This plate closes the gear case on each side of a pool cleaner and carries the outer ends of its axles. We need 20,000 a year. Datum: mid-length, floor level, and the case's open rim (x = 0, outward positive).

- Rim: radius 69.5 round two axles at y ±110, z 85. Four 4.2 mm screws at y ±108, z 38 and 133.
- Wheel bushes: 18 mm outside, 11 long, flange 24 mm seated at x −6.
- Idler posts: y ±47.8, z 104, 9.7 mm at the tip, ending at x −1.5; gear faces at x −9. Up to 350 N across each.
- Pinion hub: y 0, z 100, 12.8 mm, to x −0.5.
- Third post: y 0, z 66, with a 4.5 mm hole, ending at x −1.5. On the right side it carries a gear 48.8 mm across that reaches x −0.5.
- Keep free: an arch from y ±88 at z 10 to ±52 at z 45, and a cap ±31.5 wide up to z 55.
- Wheels turn from x 5.3, but are hollow up to x 8 over the screws. Top limit z 176 within y ±92, z 200 within ±75.

Pool water, grit and sun.

The plate must hold two bushes, two posts and the pinion's hub in line, so I mould them all into one piece. ASA stands the sun and the water. The sheet is 3 mm, which leaves over 2 mm to the wheels.

Each bush sits in a 24 mm boss that runs from x −6 to x 5, its full length. The seat is 17.92 mm for a press fit. Crossed ribs 1.6 mm thick spread the wheel's load from the boss into the sheet.

The idler posts would otherwise be cantilevers under 350 N. Sockets 8.5 mm deep take their ends with about 0.2 mm of play, and stop 0.5 mm short of the gears, so they also keep these in place. A similar socket of 13.1 mm bore steadies the pinion's hub. A 4.3 mm pin enters the third post's hole. All of these stand along the mould's pull, so the plate needs no slides.

The part in CadQuery (millimetres):

```python
"""Side plate. x is measured from the cleaner's middle; the brief's x = 0 lies at SIDE_X."""

import math
import cadquery as cq

THICK = 3
DRAFT = 1
SEAM = 0.4  # gap between neighbouring covers
PLAY = 0.3  # wet plastic journals pass grit
CLEAR = {2.9: 3.2, 3: 3.4, 3.5: 3.9, 4: 4.5, 4.2: 4.6, 5.5: 6}
WHEEL_R = 85
AXLE_Y = 110
AXLE_Z = WHEEL_R
ARCH_Z = -990
LIP = 190.5
RIM_SEAM = 92
SIDE_X = 185
FLARE_R = (61, 64.8, 69.5)
SADDLE = (52, 45, 88)  # the arch between the wheel housings: half width and height of its roof, half width of its foot
TUB_TOP = 200
PLATE_SCREWS = [(s * 108, z) for s in (-1, 1) for z in (38, 133)]  # behind the wheels
FRAME_SCREW = (173, 72)
MODULE = 2
FACE = 12
GEAR_X = 164
PINION_T, IDLER_T, COG_T = 17, 31, 34
BRUSH_IDLER_T, STEP_UP_T, BRUSH_T = 17, 31, 13  # teeth of the gears to the cleaner's brush; they place the third post and the pinion
BRUSH_MODULE = 1.5
BRUSH_Z = 33
BRUSH_IDLER_Z = BRUSH_Z + BRUSH_MODULE * (STEP_UP_T + BRUSH_T) / 2
DRIVE_Z = BRUSH_IDLER_Z + MODULE * (BRUSH_IDLER_T + PINION_T) / 2
NEAR, FAR = MODULE * (PINION_T + IDLER_T) / 2, MODULE * (IDLER_T + COG_T) / 2
SPAN = math.hypot(AXLE_Y, DRIVE_Z - AXLE_Z)
IDLER_ANGLE = math.acos((NEAR**2 + SPAN**2 - FAR**2) / (2 * NEAR * SPAN)) - math.atan2(DRIVE_Z - AXLE_Z, AXLE_Y)
IDLER_Y, IDLER_Z = NEAR * math.cos(IDLER_ANGLE), DRIVE_Z + NEAR * math.sin(IDLER_ANGLE)
IDLERS = [(-IDLER_Y, IDLER_Z), (IDLER_Y, IDLER_Z), (0, BRUSH_IDLER_Z)]
AXLES = [(-AXLE_Y, AXLE_Z), (AXLE_Y, AXLE_Z)]
STUD, STUD_CORE = 10, 4.5  # the posts that the gears run on
BUSH_OD = 18
BUSH_L = 12
BUSH_FLANGE = 24
BUSH_X = 179
BUSH_SEAT = BUSH_OD - 0.08
PINION_HUB = 12.8
BRUSH_CAP_SCREW = (27, 50.5)
BRUSH_CAP_R = 4.5


def slope(angle):
    return math.tan(math.radians(angle))


def post(d, root, tip, at, draft=DRAFT):
    """A round boss or core pin along x: d across at its tip, wider at its root."""
    high = abs(tip - root)
    return cq.Solid.makeCone(
        d / 2 + high * slope(draft),
        d / 2,
        high,
        cq.Vector(root, *at),
        cq.Vector(math.copysign(1, tip - root), 0, 0),
    )


def height(level, x):
    """The height at x of a surface arched across the cleaner's width; level is its height in the middle."""
    return ARCH_Z + math.sqrt((level - ARCH_Z) ** 2 - x * x)


def side(y=0, z=0, x=SIDE_X):
    return cq.Workplane("YZ", origin=(x, y, z))


def brush_cap_bar(grow=0):
    """The brush cap's bar, carried on downward, as thick as the plate."""
    (y, z), r = BRUSH_CAP_SCREW, BRUSH_CAP_R + grow
    return side(z=BRUSH_Z).rect(2 * (y + r), 2 * (z + r - BRUSH_Z)).extrude(THICK).edges("|X").fillet(r)


face = SIDE_X + THICK
saddle = (
    side()
    .polyline([(-SADDLE[2], 10), (SADDLE[2], 10), SADDLE[:2], (-SADDLE[0], SADDLE[1])])
    .close()
    .extrude(THICK)
)
rim = side(z=150).rect(2 * (RIM_SEAM - SEAM), 2 * (height(LIP, face) - 150)).extrude(THICK)
# rises behind the rim of the cleaner's top
tab = side(z=150).rect(2 * FRAME_SCREW[1], 2 * (TUB_TOP - 2 - 150)).extrude(THICK).edges("|X").fillet(6)

plate = (
    side(z=AXLE_Z)
    .slot2D(2 * (AXLE_Y + FLARE_R[-1]), 2 * FLARE_R[-1])
    .extrude(THICK)
    .cut(saddle)
    .cut(brush_cap_bar(SEAM))
    .union(rim)
    .union(tab)
)

# seats of the wheel bushes, sockets for posts and pinion, and ribs
for at in AXLES:
    plate = plate.union(post(BUSH_FLANGE, SIDE_X + 1, BUSH_X, at))
    plate = plate.union(post(BUSH_FLANGE, face - 1, BUSH_X + BUSH_L - 1, at))
for at in IDLERS[:2]:
    plate = plate.union(post(STUD + 4.5, SIDE_X + 1, GEAR_X + FACE + 0.5, at))
plate = plate.union(post(PINION_HUB + 5, SIDE_X + 1, GEAR_X + FACE + 0.5, (0, DRIVE_Z)))
plate = plate.union(post(STUD_CORE - 0.2, SIDE_X + 1, BUSH_X, IDLERS[2], 0.5))

rib_h = SIDE_X + 1 - (BUSH_X + 0.5)
more = 2 * rib_h * slope(DRAFT)
for w, l in ((1.6, 76), (84, 1.6)):
    plate = plate.union(
        cq.Workplane("ZY", origin=(SIDE_X + 1, 0, 0))
        .pushPoints([(z, y) for y, z in AXLES])
        .rect(l + more, w + more)
        .extrude(rib_h, taper=DRAFT)
    )

plate = plate.cut(side(x=BUSH_X - 1).pushPoints(AXLES).circle(BUSH_SEAT / 2).extrude(face + 5 - (BUSH_X - 1)))
for at in IDLERS[:2]:
    plate = plate.cut(post(STUD - 0.1, GEAR_X, SIDE_X, at, 0.5))
plate = plate.cut(post(PINION_HUB + PLAY, GEAR_X, SIDE_X, (0, DRIVE_Z), 0.5))
plate = plate.cut(side(x=SIDE_X - 1).pushPoints(PLATE_SCREWS).circle(CLEAR[4.2] / 2).extrude(THICK + 2))

result = plate
```
